- Carries a server's motherboard over two power supplies and closes the rear around its ports.
- Datum: top of the supports, middle of the rear edge line; y forward.
- Supports: two wall tops, inner faces at x = ±77.6, with M3 threads at x = ±85, y = 60, 270 and 505; also threads at (±105.5, 353.5).
- Supplies end 0.5 mm below the supports. Between them stands a post, whose tongue (x 2.4 to 3.4, y 6 to 12) rises 1.5 mm above the supports.
- Rear panels begin at x = ±85.5. Tips of card brackets need the room outside x = ±88.5, up to y = 20.5.
- Board: 2 mm thick, y 3 to 517, 3 kg with all parts. Its socket plates hang 1.5 mm under it, its heat sinks' push pins 1.7 mm.
- Board screws: (±86, 472), (-12, 490), (±101, 345), (±86, 195), (22, 160), (-56, 100), (77, 34), (-50, 28).
- Ports at the rear line: jacks 16 mm wide at x = -34, 28.5 and 44.5; USB 14 mm at 66; VGA 31 mm at -66. They stand 13.2, 13.8 and 12.5 mm high on the board. Reset pin and two lamps at x = 7, 12 and 17, 16 mm up.
- Two slot frames screw to the rear at x = -8 and 77, 15.5 mm up; a handle at x = -19 and 13, 8.5 mm up. All M3.
- 2,000 a year

Only 0.5 mm lies between tray and supplies, so the deck must be flat underneath and hardly sag. I use 1 mm galvanised steel, laser cut and bent.

- **Sag:** over the 155 mm between the walls, 30 N along the middle of a 500 mm length gives 30 x 155³ / (48 x 210,000 x 41.7) = 0.27 mm.
- **Standoffs:** pressed into 4.2 mm holes, they hold the board 2 mm above the deck, so the socket plates clear it by 0.5 mm and the push pins by 0.3 mm. The four at x = ±86 would lie only 4 mm from the edge of a plain 180 mm deck; a pressed M3 standoff needs about 6 mm, or the edge bulges and the grip is weak. So at each of these holes a tab, 12 mm long, widens the deck to x = ±92.
- **Wings:** apart from these tabs, the deck is 180 mm wide and widens to 220 mm at one place. There it reaches the outer board screws and the two outer threads.
- **Rear edge:** turned up 20.5 mm as the port panel, with openings 0.2 mm clear of the jacks on each side.
- **Front edge:** a 5.8 mm lip stiffens it.
- **Slot for the post's tongue:** 0.4 mm clear at each side and 0.3 mm in front and behind. It begins at y = 5.7, inside the rear edge's bent strip; from the strip's end at y = 6, where the tongue begins, it would have no clearance behind.

CAD program (CadQuery, mm):

```python
"""Board tray. The brief's datum lies at (0, -400, 41.5) here."""

import cadquery as cq

T = 1  # sheet, and its inside bend radius
BEND = 2 * T
END = 400
SCREW_HOLE = 3.4
STANDOFF_HOLE = 4.2
PULL_AT = (-3, 50)
PULL_SPAN = 32
FAN_T = 38
JOINT_Y = -34.5
BRACKET_Y = JOINT_Y - FAN_T / 2
END_WALL = 350
TIP_ROOM = 88.5
MULLION = 3.4
DECK_Z = 41.5
FLANGE_X = 85
TIE_AT = (105.5, BRACKET_Y + 7)
MULLION_TONGUE = (MULLION - T / 2, 9 - END), 6  # place, length
BOARD_T = 2
BOARD_Z = DECK_Z + 3
BOARD_TOP, PORT_TOP, TRAY_Y = BOARD_Z + BOARD_T, 62, 129
BOARD_HOLES = [(-86, 72), (86, 72), (-12, 90), (-101, -55), (101, -55), (-86, -205), (86, -205), (22, -240), (-56, -300), (77, -366), (-50, -372)]
TAB_X, TAB_L, TABS = 92, 12, (72, -205)  # keep 6 mm of deck round the standoffs at x = -86 and 86
JACKS, USB_X, VGA_X = (-34, 28.5, 44.5), 66, -66
FRAMES = (-85, 0)
FRAME_SCREW = (77, 57)

PULL_SCREWS = [(PULL_AT[0] + s * PULL_SPAN / 2, PULL_AT[1]) for s in (-1, 1)]
TRAY_SCREWS = [(s * x, y) for s in (1, -1) for x, y in [(FLANGE_X, -340), (FLANGE_X, -130), (FLANGE_X, 105), TIE_AT]]
FRAME_SCREWS = [(x + FRAME_SCREW[0], FRAME_SCREW[1]) for x in FRAMES]


def slab(x, y):
    """A flat piece of the deck between two x and two y."""
    return cq.Workplane("XY", origin=(x[0], y[0], DECK_Z)).box(x[1] - x[0], y[1] - y[0], T, centered=False)


def folded(y, inward, top, half_width):
    """An upright wall with its outside at y, bent into a 6 mm strip of the deck."""
    return (
        cq.Workplane("YZ")
        .moveTo(y, top)
        .lineTo(y, DECK_Z + BEND)
        .tangentArcPoint((inward * BEND, -BEND))
        .lineTo(y + inward * 6, DECK_Z)
        .lineTo(y + inward * 6, DECK_Z + T)
        .lineTo(y + inward * BEND, DECK_Z + T)
        .tangentArcPoint((-inward * T, T))
        .lineTo(y + inward * T, top)
        .close()
        .extrude(half_width, both=True)
    )


def deck_holes(points, d):
    return cq.Workplane("XY", origin=(0, 0, DECK_Z)).pushPoints(points).circle(d / 2).extrude(T)


tip_y = (-END, JOINT_Y - END_WALL + 5)
tray = (
    slab((-90, 90), (4 - END, TRAY_Y - BEND))
    .union(slab((-110, 110), (-61, TIE_AT[1] + 5)))
    .cut(slab((TIP_ROOM, 90), tip_y))
    .cut(slab((-90, -TIP_ROOM), tip_y))
)
for y in TABS:
    tray = tray.union(slab((-TAB_X, TAB_X), (y - TAB_L / 2, y + TAB_L / 2)))
tongue_slot = cq.Workplane("XY", origin=(*MULLION_TONGUE[0], DECK_Z)).box(T + 0.8, MULLION_TONGUE[1] + 0.6, 2 * T)
tray = (
    tray.union(folded(-END, 1, PORT_TOP, 85.2))
    .union(folded(TRAY_Y, -1, DECK_Z + 5.8, 68))
    .cut(tongue_slot)  # after the rear strip, into which it reaches
)

ports = cq.Workplane("XZ", origin=(0, -END, 0))
for x, w, h in ((JACKS[0], 16.4, 13.6), (sum(JACKS[1:]) / 2, 32.4, 13.6), (USB_X, 14.4, 14.2), (VGA_X, 31.4, 12.9)):
    ports = ports.moveTo(x, BOARD_TOP - 0.2 + h / 2).rect(w, h)
ports = (
    ports.pushPoints([(7, 57.5), (12, 57.5), (17, 57.5)])
    .circle(1.25)  # reset pin hole and lamps
    .pushPoints(PULL_SCREWS + FRAME_SCREWS)
    .circle(SCREW_HOLE / 2)
    .extrude(-T)
)

result = (
    tray.cut(ports)
    .cut(deck_holes(TRAY_SCREWS, SCREW_HOLE))
    .cut(deck_holes(BOARD_HOLES + [(0, 122)], STANDOFF_HOLE))
)
```
